When a pallet wrapping robot runs into somebody, the band round its nose must give way while the brakes work. It carries a glued-on rubber safety edge, 55 mm high and 8 mm thick, on its outside. It must fold back at least 225 mm with a push under 150 N and spring out again undamaged. On each side it bears outward on flat seats, 724 mm apart, with four M6 screws: two columns 18 mm apart and two rows 30 mm apart. The tiller's front is 189 mm ahead of the rear column, and the band may not touch it before it has folded that far. 200 are made a year.

The band has to bend a long way and come back, so it is tempered spring steel. Flattening a curve of 362 mm radius in 1.2 mm strip already gives 206,000 x 0.6 / 362 = 341 MPa; mild steel would stay bent.

The seats' spacing sets the shape: a half circle of 362 mm outside radius, with straight legs 72 mm long that lie flat on them. Its inside stands 230 mm ahead of the tiller. The height is 55 mm, the same as the safety edge.

Stiffness grows with the cube of thickness, so 2 mm strip would push 4.6 times as hard. I estimate 130 N at 1.2 mm, to be tested. The strip is laser-cut with its eight 6.6 mm holes while flat, then rolled and powder coated.

CAD program (build123d, mm):

```python
"""Bumper hoop. x is forward, y to the left, z up; the origin is on the floor under the robot's rear axle, 599 behind the rear column of screws."""

from build123d import *

UP = (0, 0, 1)
LEFT = (0, 1, 0)
CUT = Mode.SUBTRACT
CLEAR = {3: 3.4, 4: 4.5, 5: 5.5, 6: 6.6, 8: 9, 10: 11, 12: 13.5}  # ISO 273 medium


def grid(us, vs):
    return [(u, v) for u in us for v in vs]


def about(centre, size):
    return centre - size / 2, centre + size / 2


BAND_Z = (35, 90)
HOOP_X = 658
HOOP_R = 362
HOOP_T = 1.2
EDGE_T = 8
HOOP_END_X = 586
BAND_MID = sum(BAND_Z) / 2
BEAM_T = 6
BEAM_Y = HOOP_R + EDGE_T + BEAM_T
HOOP_BOLT_X = (599, 617)
HOOP_BOLT_Z = about(BAND_MID, 30)
HOOP_BOLTS = grid(HOOP_BOLT_X, HOOP_BOLT_Z)


def across(points, y):
    return [(x, y, z) for x, z in points]


def outline(corners, plane=Plane.XY):
    """A sketch through corners (u, v), or (u, v, radius)."""
    with BuildSketch(plane) as sketch:
        Polygon(*[c[:2] for c in corners], align=None)
        for u, v, radius in (c for c in corners if len(c) == 3):
            fillet(sketch.vertices().sort_by_distance((u, v, 0))[0], radius)
    return sketch.sketch


def oblong(us, vs, radius=0, plane=Plane.XY):
    return outline([(u, v, radius)[:3 if radius else 2] for u, v in ((us[0], vs[0]), (us[1], vs[0]), (us[1], vs[1]), (us[0], vs[1]))], plane)


def pegs(d, spots, way, length, mode=Mode.ADD):
    add([Solid.make_cylinder(d / 2, length, Plane(origin=spot, z_dir=way)) for spot in spots], mode=mode)


def drill(d, spots, way, depth):
    pegs(d, spots, way, depth, CUT)


def band(inside, t, end):
    with BuildSketch(Plane.XY.offset(BAND_Z[0])) as strip:
        with Locations((HOOP_X - 100, 0)):
            SlotCenterToCenter(200, 2 * (inside + t))
            SlotCenterToCenter(200, 2 * inside, mode=CUT)
        add(oblong((0, end), (-400, 400)), mode=CUT)
    return strip.sketch


with BuildPart() as hoop:
    extrude(band(HOOP_R - HOOP_T, HOOP_T, HOOP_END_X), BAND_Z[1] - BAND_Z[0], UP)
    drill(CLEAR[6], across(HOOP_BOLTS, -BEAM_Y), LEFT, 2 * BEAM_Y)

result = hoop.part
```
